- Holds two 12 V blocks in oil on a seabed frame. Each is 181 × 77 × 167 mm, ±2, and weighs 5.6 kg. They stand one above the other with 8 mm pads under each, 5 mm of cushion in front and 14.5 mm above. A strap 0.25 mm thick runs round both, before and behind them, to draw them out.
- Datum: middle of the bottom front edge; x right, y back, z up.
- Back: a 2 mm rubber sheet and a lid at y = 91, with 18 M4 screws: x = ±100 in seven rows from z = 13.5 to 393, and x = ±28 in the end rows.
- Feet: M6 bolts at x = −59.5 and 40.5, y = 17 and 73, each pulling 0.8 kN.
- Top, y = 45.5: relief valve 7/16-20 at x = 18, fuse holder 5/8-18 at x = 71.
- Front: cable entry 7/16-20 at x = −18, z = 200.
- The upper block's leads run down in front.
- Inside 0.1 bar over the sea; 610 bar outside.
- Three a year.

Oil, sea water and battery acid all touch this box, and HDPE stands all three. At three a year it is milled from solid, open at the back, in a block of 213 × 91.5 × 400 mm: 91 mm for the box and 0.5 mm for the bead on its back face.

The room is 185 × 82.5 × 364.5 mm, with 10.5 mm corner radii for a long cutter. Threads and inserts set the walls. The floor is 21 mm thick, so 14 mm steel inserts for the foot bolts stay clear of the oil. The sides are 14 mm, for the M4 inserts, and the roof is 14.5 mm, for the valve and fuse threads.

The front wall is 8.5 mm. Two channels 3.5 mm deep in it let the upper block's leads run down in front of that block, beside its cushions.

Around the opening a bead 0.5 mm high presses the 2 mm sheet by a quarter and seals it. M5 ports in roof and floor fill and drain the oil.

The model, in CadQuery:

```python
"""Battery box."""

import math

import cadquery as cq

BOTH = (-1, 1)
DRILL_POINT = 140

DEPTH = 480
CROSS_Y = 290
BEARER_X = (-72, 28)
SADDLE_BOLT = 28
BEARER_Y = (CROSS_Y + DEPTH) / 2
SMALL_STUD, LARGE_STUD, PLUG_STUD = 11.11, 15.88, 5
M4_INSERT_LENGTH, M4_INSERT_PILOT = 10, 5.2
M6_INSERT_LENGTH, M6_INSERT_PILOT = 14, 7.8
BATTERY_AT = (-12.5, 340)
BATTERY_W, BATTERY_T, BATTERY_H, BATTERY_EDGE_R = 213, 91, 400, 10
CELL_W = 181
CELL_T = 77
CELL_H = 167
TERMINAL_X = 78
PULL_STRAP_T = 0.25
PAD_T = 8
BACK_GAP = 5
TOP_GAP = 14.5
CELL_STACK_H = 2 * (PAD_T + CELL_H)
CELL_ROOM_Z, CELL_ROOM_R = 21, 10.5
CELL_ROOM_W, CELL_ROOM_T, CELL_ROOM_H = CELL_W + 4, CELL_T + 2 * PULL_STRAP_T + BACK_GAP, CELL_STACK_H + TOP_GAP
CELL_GAP_Z, BATTERY_ROOF = CELL_ROOM_Z + (CELL_STACK_H + PAD_T) / 2, BATTERY_H - CELL_ROOM_Z - CELL_ROOM_H
BEAD_W, BEAD_H = 1.5, 0.5  # a bead round the room squeezes the diaphragm by 25 %
CELL_FLOOR_Y, CHANNEL_W, CHANNEL_DEPTH = BATTERY_T - CELL_ROOM_T, 20, 3.5
CHANNEL_Z = (CELL_GAP_Z - 5, CELL_ROOM_Z + CELL_ROOM_H - 11)  # the upper cell's leads lie in two channels
LID_SCREW_OFF, LID_ROWS, LID_END_SCREW_X = 7.5, 7, 28
LID_SCREW_PITCH = (CELL_ROOM_H + 2 * LID_SCREW_OFF) / (LID_ROWS - 1)
LID_SCREW_X = CELL_ROOM_W / 2 + LID_SCREW_OFF
LID_SCREW_ROWS = [CELL_ROOM_Z - LID_SCREW_OFF + k * LID_SCREW_PITCH for k in range(LID_ROWS)]
BATTERY_LID_SPOTS = [
    *[(s * LID_SCREW_X, z) for s in BOTH for z in LID_SCREW_ROWS],
    *[(s * LID_END_SCREW_X, z) for s in BOTH for z in (LID_SCREW_ROWS[0], LID_SCREW_ROWS[-1])],
]
FOOT_SPOTS = [(x - BATTERY_AT[0], BEARER_Y + s * SADDLE_BOLT - BATTERY_AT[1]) for x in BEARER_X for s in BOTH]


def rounded_block(width, height, radius, y, thickness):
    """A block with rounded corners, centred on the cell room, from y towards the back."""
    return (
        cq.Workplane("XZ", origin=(0, y, CELL_ROOM_Z + CELL_ROOM_H / 2))
        .rect(width, height)
        .extrude(-thickness)
        .edges("|Y")
        .fillet(radius)
    )


def insert_holes(workplane, spots, pilot, length):
    """Drillings for inserts, from the workplane along its normal."""
    r, depth = pilot / 2, length + 2
    point = r / math.tan(math.radians(DRILL_POINT / 2))
    drilling = (
        cq.Workplane("XZ")
        .polyline([(0, 0), (r, 0), (r, depth), (0, depth + point)])
        .close()
        .revolve(360, (0, 0, 0), (0, 1, 0))
        .val()
    )
    return workplane.pushPoints(spots).eachpoint(lambda loc: drilling.moved(loc), True)


piece = (
    cq.Workplane("XY")
    .box(BATTERY_W, BATTERY_T, BATTERY_H, centered=(True, False, False))
    .edges("|Z")
    .edges("<Y")
    .fillet(BATTERY_EDGE_R)
)
bead = rounded_block(
    CELL_ROOM_W + 2 * BEAD_W, CELL_ROOM_H + 2 * BEAD_W, CELL_ROOM_R + BEAD_W, BATTERY_T, BEAD_H
)
cell_room = rounded_block(CELL_ROOM_W, CELL_ROOM_H, CELL_ROOM_R, CELL_FLOOR_Y, CELL_ROOM_T + BEAD_H)
channels = (
    cq.Workplane("XZ", origin=(0, CELL_FLOOR_Y, 0))
    .pushPoints([(s * TERMINAL_X, sum(CHANNEL_Z) / 2) for s in BOTH])
    .slot2D(CHANNEL_Z[1] - CHANNEL_Z[0] + CHANNEL_W, CHANNEL_W, 90)
    .extrude(CHANNEL_DEPTH)
)
piece = piece.union(bead).cut(cell_room).cut(channels)

lid_insert_holes = insert_holes(
    cq.Workplane("XZ", origin=(0, BATTERY_T, 0)), BATTERY_LID_SPOTS, M4_INSERT_PILOT, M4_INSERT_LENGTH
)
foot_insert_holes = insert_holes(cq.Workplane("XY"), FOOT_SPOTS, M6_INSERT_PILOT, M6_INSERT_LENGTH)
piece = piece.cut(lid_insert_holes).cut(foot_insert_holes)

penetrator_port = (
    cq.Workplane("XZ").moveTo(-18, CELL_GAP_Z).circle(SMALL_STUD / 2).extrude(-CELL_FLOOR_Y)
)
drain_port = cq.Workplane("XY").moveTo(75, BATTERY_T / 2).circle(PLUG_STUD / 2).extrude(CELL_ROOM_Z)
# fill, relief and fuse ports
roof_ports = (
    cq.Workplane("XY", origin=(0, 0, BATTERY_H))
    .moveTo(-73, 74)
    .circle(PLUG_STUD / 2)
    .moveTo(18, BATTERY_T / 2)
    .circle(SMALL_STUD / 2)
    .moveTo(71, BATTERY_T / 2)
    .circle(LARGE_STUD / 2)
    .extrude(-BATTERY_ROOF)
)

result = piece.cut(penetrator_port).cut(drain_port).cut(roof_ports)
```
